This plate closes the outer end of a welded pedestal that carries two legs of a motion platform, and braces it against racking. Heights run up the plate from the pedestal's sole; widths are from its centre line, in mm.
- Behind it is a flat cleat with M8 threads at 0 and ±82, 12.2 and 36.2 high.
- A 15 mm roof overhangs the cleat by 10. Its underside slopes from 93.7 high at the centre, where the bend rounds it to a 24 inside radius, to 42.7 at ±101.
- The roof's end has open notches to be filled, 13.4 and 15.4 wide, starting 19.8 and 71.8 down each slope from the ridge.
- Lugs of the side walls come through at 93 to 101 out, 15.4 to 30.4 high and again from 46.1 up. Below and between these lugs the walls end level with the cleat's face.
- Welding, bending and coating scatter all these faces by about 1 mm.
- One leg can push sideways with 6 kN.
- 120 a year, indoors.

The scatter decides this part. A plate cut to fit the opening would jam against the roof before it lay flat on the cleat, and then it would brace nothing. So it touches only the cleat. Sides that reached out to ±101 would lie on the ends of the side walls, and a wall that stands 1 mm proud would hold the plate off the cleat. They stop at ±91.8 over their whole height instead, which also clears the wall lugs. I leave 1.2 mm all round its edge and lugs, and it is clamped by six M8 screws in 10 mm holes, which let it float 1 mm each way. Friction on the bare cleat face carries the racking load.

The float has a price: a 13 mm screw head alone would bear on a ring only 1.5 mm wide. An M8 screw of class 8.8 pulls about 16 kN at 25 N m, which would put 295 MPa on the ring's 54 mm², and S235 yields at 235. The heads would bed in and the clamp slacken, so a hardened washer, 16 mm across and 1.6 thick, goes under each; it brings the pressure on the plate down to 130 MPa. The outer washers reach 90 out, so they stay on the plate wherever it floats. M8 x 20 screws still reach 8.4 mm into the cleat, a full diameter.

It is 10 mm S235, laser-cut, as deep as the roof's overhang, so it finishes flush. The top corner is rounded to 24 mm to follow the bend. Four lugs fill the roof's notches and stand 2.5 mm proud of it. The plate's sides are straight, so below and between the wall lugs the ends of the walls stay in view, 10 mm back. The coat is masked on the clamped face and under the washers.

The model, in CadQuery:

```python
"""Outer plate. The pedestal's end wall. Its lugs stand free in the roof's notches; its screws draw it on to the cleat, which braces the pedestal against racking.
The origin is on the cleat's face, on the ridge line where the planes of the two legs' seats meet, 109.4 above the sole. X runs across (t), Y up the plate (h)
and Z outward (u, which counts from the seats' centres, 50 further in); s runs down a slope of the roof from the ridge."""

import math
import cadquery as cq

FOOT_R, FOOT_T, FOOT_Z = 687, 77, 107  # centres of the lower crosses
HEAD_R, HEAD_T, HEAD_Z = 556, 63, 755  # centres of the upper crosses
FLOOR_T, SOLE_T = 10, 8
TAB_T = 101
PLATE_CORNER_R = 3
OUTER_PLATE_T, OUTER_PLAY = 10, 1.2  # all round its edge and its lugs, for the scatter of the bent and welded pedestal and for both coats
OUTER_BOLT_T, OUTER_BOLT_ROWS, OUTER_HOLE_D = 82, (11, 35), 10  # across, up from the plate's lower edge, and holes in which the plate floats, under hardened washers 16 x 1.6
ROOF_T = 15
ROOF_BEND_R = 24
FACING = 1
OUTER_U = 50
SIDE_T = 8
GABLE_LUGS, LUG_PROUD = [(21, 32), (73, 86)], 2.5  # of the outer plate in the roof, along s
FOOT_YOKE_HEIGHT = 52
FLOOR_TOP = FLOOR_T + SOLE_T


def turned(x, y, angle):
    c, s = math.cos(math.radians(angle)), math.sin(math.radians(angle))
    return x * c - y * s, x * s + y * c


def between(xs, ys, grow=0):
    """The corners of a rectangle."""
    (x0, x1), (y0, y1) = sorted(xs), sorted(ys)
    return [(x0 - grow, y0 - grow), (x1 + grow, y0 - grow), (x1 + grow, y1 + grow), (x0 - grow, y1 + grow)]


# One leg of the pair, in the pedestal's coordinates: x outward, z up from the sole
PEDESTAL_AT = cq.Vector(FOOT_R, 0, FLOOR_TOP)
FOOT = cq.Vector(FOOT_R, -FOOT_T, FOOT_Z) - PEDESTAL_AT
HEAD = cq.Vector(*turned(HEAD_R, HEAD_T, -60), HEAD_Z) - PEDESTAL_AT
WAY = (HEAD - FOOT).normalized()

# The seat under the cross: z along the leg, x outward along the ridge that the two seats share
FOOT_SEAT = cq.Plane(FOOT - WAY * FOOT_YOKE_HEIGHT, cq.Vector(0, 1, 0).cross(WAY), WAY)
RIDGE = cq.Plane(
    FOOT_SEAT.origin - FOOT_SEAT.yDir * (FOOT_SEAT.origin.y / FOOT_SEAT.yDir.y),
    FOOT_SEAT.xDir,
    FOOT_SEAT.xDir.cross(cq.Vector(0, 1, 0)),
)
SLOPE = math.degrees(RIDGE.zDir.getAngle(FOOT_SEAT.zDir))
SIN_SLOPE, COS_SLOPE, UNDER = math.sin(math.radians(SLOPE)), math.cos(math.radians(SLOPE)), FACING - ROOF_T


def roof_h(t, n):
    """The height at t of a plane n above the seats."""
    return (n - t * SIN_SLOPE) / COS_SLOPE


def sole_h(u):
    return -(RIDGE.origin.z + u * RIDGE.xDir.z) / RIDGE.zDir.z


OUTER_FOOT = sole_h(OUTER_U) + OUTER_PLAY
OUTER_BOLTS = [(t, OUTER_FOOT + row) for t in (-OUTER_BOLT_T, 0, OUTER_BOLT_T) for row in OUTER_BOLT_ROWS]

under, half = UNDER - OUTER_PLAY, TAB_T - SIDE_T - OUTER_PLAY  # it stands between the side plates, whose ends could hold it off the cleat
plate = (
    cq.Workplane("XY")
    .polyline([(0, roof_h(0, under)), (-half, roof_h(half, under)), (-half, OUTER_FOOT), (half, OUTER_FOOT), (half, roof_h(half, under))])
    .close()
    .extrude(OUTER_PLATE_T)
    .edges("|Z and >Y")
    .fillet(ROOF_BEND_R)
    .edges("|Z and <Y")
    .fillet(PLATE_CORNER_R)
)
for side in (-1, 1):
    for start, end in GABLE_LUGS:
        corners = between((side * start, side * end), (under - 1, FACING + LUG_PROUD))
        lug = cq.Workplane("XY").polyline([turned(s, n, -side * SLOPE) for s, n in corners]).close().extrude(OUTER_PLATE_T)
        plate = plate.union(lug)

holes = cq.Workplane("XY").pushPoints(OUTER_BOLTS).circle(OUTER_HOLE_D / 2).extrude(OUTER_PLATE_T)

result = plate.cut(holes)
```
